Front crossbar of a guided air slide: it joins the piston rod to two guide shafts and carries the customer's tool. Datum: the rod's axis.

Behind it
- Guide shafts at x ±36.5: 19.00 mm, with flats 16 across and 5.2 long.
- Rod at x 0: 15.83 mm, with flats 13 across and 5.2 long. It must be free to find its own line before tightening.
- All three are tapped 5/16-18 for socket screws 1 inch long, tightened to 14 N m. The bar itself must stop them turning.
- The block behind is 101.6 x 50.8 mm; stay inside that outline.

In front and on top
- Four 1/4-20 screws at 50.8 x 27 mm; 1/4 inch dowels at x ±21.4.
- Two 1/4-20 screws from above, 35 mm apart.

Loads: a 15 kg tool centred 100 mm ahead; a 2.2 kN stopping blow, held at the shafts. 1,500 a year.

A flat bar with holes in four faces is milling work, from sawn 6061-T6 and then anodised. At 100 x 47.6 mm it stays inside the block's outline by 0.8 mm at each end and 1.6 above and below.

The thickness is 25.4 mm. Counterbores 11.1 deep sink the screw heads below the tool face, and recesses 4.8 deep take the shafts; the 9.5 mm between them leaves 15.9 mm of screw in each thread. As a beam over 73 mm, the bar sees about 11 MPa from the 2.2 kN blow.

The recesses have flats 0.6 mm wider than those on the shafts and rod, so they hold against the screw's torque. Their round parts are 19.1 mm for the shafts, a close fit, and 16.2 for the rod, which can shift by about 0.12 mm sideways and almost 0.2 up or down.

One dowel gets a round hole and the other a slot, so small errors in pitch don't jam the tool. One more 1/4-20 hole sits in the top at the left end.

The model, in build123d:

```python
"""Toolbar."""

import math
from collections import namedtuple
from build123d import *

Thread = namedtuple("Thread", "d pitch drill")
UNC_1_4 = Thread(6.35, 1.27, 5.1)  # 1/4-20 UNC-2B
DRILL_POINT = 140
RUN_OUT = 3  # drilled beyond a blind thread
SINK = 0.3  # countersink beyond a thread's major diameter, a side
EDGE = 0.3  # broken edges
LEAD = 0.5  # lead-in of seats and spigots
SHAFT_PITCH = 73
SHAFT_X = (-SHAFT_PITCH / 2, SHAFT_PITCH / 2)
SHAFT_FLATS, ROD_FLATS = 16, 13  # key shafts and rod in the toolbar, so that their screws need no spanner
FIX_DEPTH = 11
BAR_W, BAR_T, BAR_H = 100, 25.4, 47.6
PILOT_DEPTH = 4.8  # recesses for shafts and rod
SHAFT_RECESS_D, ROD_RECESS_D = 19.1, 16.2  # shafts and rod find their own line before they are tightened
KEY_PLAY, KEY_CORNER = 0.6, 2.5  # across the recesses' flats, and their corner radius
RECESSES = [(0, ROD_RECESS_D, ROD_FLATS + KEY_PLAY), *[(x, SHAFT_RECESS_D, SHAFT_FLATS + KEY_PLAY) for x in SHAFT_X]]
BAR_CBORE_D, BAR_CBORE_DEPTH, BAR_HOLE_D = 12.7, 11.1, 8.5  # for 5/16 inch socket screws
TOOL_PITCH_X, TOOL_PITCH_Z = 50.8, 27
TOOL_AT = [(side * TOOL_PITCH_X / 2, up * TOOL_PITCH_Z / 2) for side in (-1, 1) for up in (-1, 1)]
DOWEL_D, DOWEL_DEPTH, DOWEL_PITCH, DOWEL_SLOT_L = 6.35, 6.4, 42.8, 7.9  # for 1/4 inch dowels
DOWEL_DRILL, DOWEL_DRILL_DEPTH = 6.2, 7
BAR_TOP_PITCH, BAR_TAP_DEPTH = 35, 12.7
BAR_TOP_AT = [(side * BAR_TOP_PITCH / 2, -BAR_T / 2) for side in (-1, 1)]
BAR_END_AT = (-45, -13.8)  # one more 1/4-20 hole, at the left end only


def point_length(d):
    """Length of a drill's point."""
    return d / 2 / math.tan(math.radians(DRILL_POINT / 2))


def turned(outline):
    """A solid of revolution about z from (diameter, z) corners."""
    with BuildPart(mode=Mode.PRIVATE) as solid:
        with BuildSketch(Plane.XZ):
            Polygon(*[(d / 2, z) for d, z in outline], align=None)
        revolve(axis=Axis.Z)
    return solid.part


def tapped_hole(thread, depth, drilled=None, flat=False):
    """A countersunk tapped hole, from z = 0 downward."""
    drilled = drilled or depth + RUN_OUT
    tip = drilled + (0 if flat else point_length(thread.drill))
    return turned([(0, 0), (thread.d + 2 * SINK, 0), (thread.d, -SINK), (thread.d, -depth), (thread.drill, -depth), (thread.drill, -drilled), (0, -tip)])


def recess(d, depth, lead=EDGE):
    """A flat-bottomed hole with a chamfered mouth, from z = 0 downward."""
    return turned([(0, 0), (d + 2 * lead, 0), (d, -lead), (d, -depth), (0, -depth)])


def dowel_hole():
    """A reamed blind hole for a 1/4 inch dowel, from z = 0 downward."""
    return turned([(0, 0), (DOWEL_D + 2 * EDGE, 0), (DOWEL_D, -EDGE), (DOWEL_D, -DOWEL_DEPTH), (DOWEL_DRILL, -DOWEL_DEPTH),
                   (DOWEL_DRILL, -DOWEL_DRILL_DEPTH), (0, -DOWEL_DRILL_DEPTH - point_length(DOWEL_DRILL))])


def sink(tool, points, normal):
    """Cuts a hole's shape at each point of the face with that outward normal."""
    with Locations(*[Plane(point, z_dir=normal) for point in points]):
        add(tool, mode=Mode.SUBTRACT)


front, rear = (0, -1, 0), (0, 1, 0)
with BuildPart() as bar:
    with BuildSketch(Plane.XZ) as section:
        Rectangle(BAR_W, BAR_H)
        chamfer(section.vertices(), EDGE)
    extrude(amount=BAR_T)
    chamfer(bar.faces().filter_by(Plane.XZ).edges(), EDGE)

    # Keyed recesses for the shafts and the rod, and their screws
    with BuildSketch(Plane.XZ) as recesses:
        for x, d, flats in RECESSES:
            with Locations((x, 0)):
                Circle(d / 2)
            with Locations((x - flats / 2 - 1, 0), (x + flats / 2 + 1, 0)):
                Rectangle(2, d, mode=Mode.SUBTRACT)
        fillet(recesses.vertices(), KEY_CORNER)
    extrude(amount=PILOT_DEPTH, mode=Mode.SUBTRACT)
    chamfer(bar.edges(Select.LAST).group_by(Axis.Y)[-1], LEAD)
    with Locations(*[Plane((x, -BAR_T, 0), z_dir=front) for x in (0, *SHAFT_X)]):
        Hole(BAR_HOLE_D / 2)
    sink(recess(BAR_CBORE_D, BAR_CBORE_DEPTH), [(x, -BAR_T, 0) for x in (0, *SHAFT_X)], front)

    # Tool face: four 1/4-20 through holes, a dowel hole and a dowel slot
    sink(recess(UNC_1_4.d, BAR_T, SINK), [(x, -BAR_T, z) for x, z in TOOL_AT], front)
    sink(recess(UNC_1_4.d, 2 * SINK, SINK), [(x, 0, z) for x, z in TOOL_AT], rear)
    sink(dowel_hole(), [(-DOWEL_PITCH / 2, -BAR_T, 0)], front)
    with BuildSketch(Plane.XZ.offset(BAR_T)):
        with Locations((DOWEL_PITCH / 2, 0)):
            SlotOverall(DOWEL_SLOT_L, DOWEL_D)
    extrude(amount=-DOWEL_DEPTH, mode=Mode.SUBTRACT)
    chamfer(bar.edges(Select.LAST).group_by(Axis.Y)[0], EDGE)

    # Top: two 1/4-20 through holes, tapped from both faces, and a blind one at the left end
    for up in (1, -1):
        sink(tapped_hole(UNC_1_4, BAR_TAP_DEPTH, BAR_H / 2), [(x, y, up * BAR_H / 2) for x, y in BAR_TOP_AT], (0, 0, up))
    sink(tapped_hole(UNC_1_4, FIX_DEPTH), [(*BAR_END_AT, BAR_H / 2)], (0, 0, 1))

result = bar.part
```
